- Cross pin in the pulley block of a hand cable puller. One carries the pulley wheel, another the load hook.
- Bridges two cheek plates, each 3 mm thick, 11 mm apart, with 10.3 mm holes.
- Between them sits either a wheel 10.4 mm wide with a 10.2 mm bore, which turns on the pin, or a hook's eye 10 mm thick with a 13 mm hole.
- Load 19.6 kN across the middle, steady, with jerks when the load breaks free.
- Must stay in when the tool is dragged over ground, yet come out with simple hand tools to change a hook.
- 200,000 a year; mud, rain, grease.

Bending decides this pin, not shear. Half the load, 9.8 kN, acts at each cheek about 4.5 mm from where the eye takes it up. On a 10 mm pin that is 44 N·m over 98 mm³, or 450 MPa; the shear is only 125 MPa. So the pin is 42CrMo4, hardened, which also gives the wheel a hard surface to turn on.

At this volume I cold head it. The head is 14.5 mm across and 3 mm high, with a rounded rim that slides over the ground. At the other end a groove, 8 mm in diameter and 1.05 mm wide, takes a standard snap-on clip that a screwdriver removes. The groove starts 17.3 mm from the head: the two cheeks and the jaw make 17 mm, and 0.3 mm is play. It lies outside the cheeks, so it does not weaken the loaded length. The tip is rounded to help the pin in.

The model, in CadQuery:

```python
"""Block pin."""

import cadquery as cq

LARGE_CLIP = (8, 16, 1)
CLIP_PLAY = 0.05
JAW = 11
LARGE_PIN = 10
PIN_PLAY = 0.3
PIN_HEAD = 4.5
PIN_HEAD_H = 3
PIN_TIP = 2.5
CHEEK_T = 3


def clip_groove(grip, clip):
    return grip + PIN_PLAY, grip + PIN_PLAY + clip[2] + CLIP_PLAY


def headed_pin(d, grip, clip=None):
    """A headed pin from under its head up through grip; with clip, its groove."""
    tip = grip + PIN_PLAY + 1 + PIN_TIP
    head = (
        cq.Workplane("XY")
        .circle((d + PIN_HEAD) / 2)
        .extrude(-PIN_HEAD_H)
        .faces("<Z").edges().fillet(1.5)
        .faces(">Z").edges().fillet(0.3)
    )
    shank = cq.Workplane("XY").circle(d / 2).extrude(tip).faces(">Z").edges().fillet(0.8)
    if clip:
        low, high = clip_groove(grip, clip)
        groove = (
            cq.Workplane("XY", origin=(0, 0, low))
            .circle(clip[1] / 2)
            .circle(clip[0] / 2)
            .extrude(high - low)
        )
        shank = shank.cut(groove)
    return head.union(shank)


BLOCK_PIN = (LARGE_PIN, JAW + 2 * CHEEK_T, LARGE_CLIP)

result = headed_pin(*BLOCK_PIN)
```
